This part turns a ratchet wheel a few teeth at a time to feed a grinding wheel. Measured from the ratchet's axis, its 12 mm pivot pin rests 107 mm out and 48 mm up, and an oil plunger carries the pin 10 mm straight down and back, with at most 290 N. The ratchet has a radius of 90 mm and teeth 0.8 mm deep, pitched at 400 to the turn and driven downward; beside it a shield of 91 mm radius must hold the part off the teeth at rest. Along the pin, 19 mm are free from a fixed face: the ratchet occupies 4 to 14 mm, the shield 14.3 to 17.3. A light spring of about 3 N, hung from a fixed pin 93 mm out and 101 mm up, is there to keep it pressed in. Thirty a year, running in oil mist.

The pawl must be able to rest on either disc, so it is 18.6 mm wide and covers both ratchet and shield within the 19 mm. At rest its tip lies on the shield at 91 mm radius, 1 mm clear of the teeth, and the ratchet is free.

The tip hangs 43 mm below the pivot and 16 mm inboard of it. A tooth therefore pushes back up on the inboard side and turns the tip further in, so the pawl grips harder under load. The spring need only start it. It hooks on a pin in a 4 mm hole, 14 mm inboard of the pivot and 6 above, and pulls the same way round.

290 N on a tooth face of 0.8 x 10 mm is 36 MPa, rubbed at every stroke. So the pawl is milled from 16MnCr5 flat bar and case-hardened at the tip, while the rest stays tough. The 12 mm bore is honed to run on its pin.

The model, in OpenSCAD:

```openscad
// Feed pawl, at rest, in the machine's coordinates: x runs along the pivot pin, y outward and z up.
// The ratchet's axis is at (y, z) = FEED_AT, and the fixed face at x = FEED_BOSS_X.

$fn = 96;

FEED_AT = [1298, 1020];
FEED_VALVE_AT = [1405, 935];
FEED_BOSS_X = 334;
PAWL_AT = [FEED_VALVE_AT[0], 1068];
PAWL_SEAT_X = 323;
PAWL_PINS = [[1391, 1074], [1391, 1121]];
SHIELD_R = 91;

PAWL_X = [FEED_BOSS_X + 0.2, PAWL_SEAT_X + 29.8];

function polar(centre, radius, angle) = centre + radius * [cos(angle), sin(angle)];
function unit(v) = v / norm(v);
function xy(p) = [p[0], p[1]];

// The tangent arc of radius r at a corner, between the corners before and after it.
function corner_arc(before, here, after, r) =
    let (
        back = unit(before - here),
        on = unit(after - here),
        half = acos(back * on) / 2,
        centre = here + unit(back + on) * r / sin(half),
        crown = atan2(here[1] - centre[1], here[0] - centre[0]),
        side = sign(on[0] * back[1] - on[1] * back[0]),
        reach = 90 - half,
        steps = max(2, ceil(2 * reach * $fn / 360))
    )
    [for (i = [0 : steps]) polar(centre, r, crown + side * reach * (2 * i / steps - 1))];

// Lines and tangent arcs through the corners; each corner is [u, v] or [u, v, radius].
function rounded_path(corners) =
    let (n = len(corners))
    [for (k = [0 : n - 1])
        let (here = corners[k])
        for (p = len(here) > 2
                ? corner_arc(xy(corners[(k + n - 1) % n]), xy(here), xy(corners[(k + 1) % n]), here[2])
                : [here])
            p];

// A profile in (y, z), extruded across a span of x.
module prism_x(span)
    translate([span[0], 0, 0])
        rotate([90, 0, 90])
            linear_extrude(height = span[1] - span[0])
                children();

module pawl() {
    y = PAWL_AT[0];
    z = PAWL_AT[1];
    tip = polar(FEED_AT, SHIELD_R, 3.2);

    // at rest it lies on the shield, and the ratchet is free
    prism_x(PAWL_X)
        difference() {
            polygon(rounded_path([
                tip,
                [y - 4, tip[1] + 1, 2],
                [y + 10, z - 8, 10],
                [y + 10, z + 11, 10],
                [y - 19, z + 11, 5],
                [y - 19, z + 1, 4],
                [y - 9, z - 6, 6],
                concat(polar(tip, 8, 55), [6])
            ]));
            translate(PAWL_AT) circle(d = 12);
            translate(PAWL_PINS[0]) circle(d = 4);
        }
}

pawl();
```
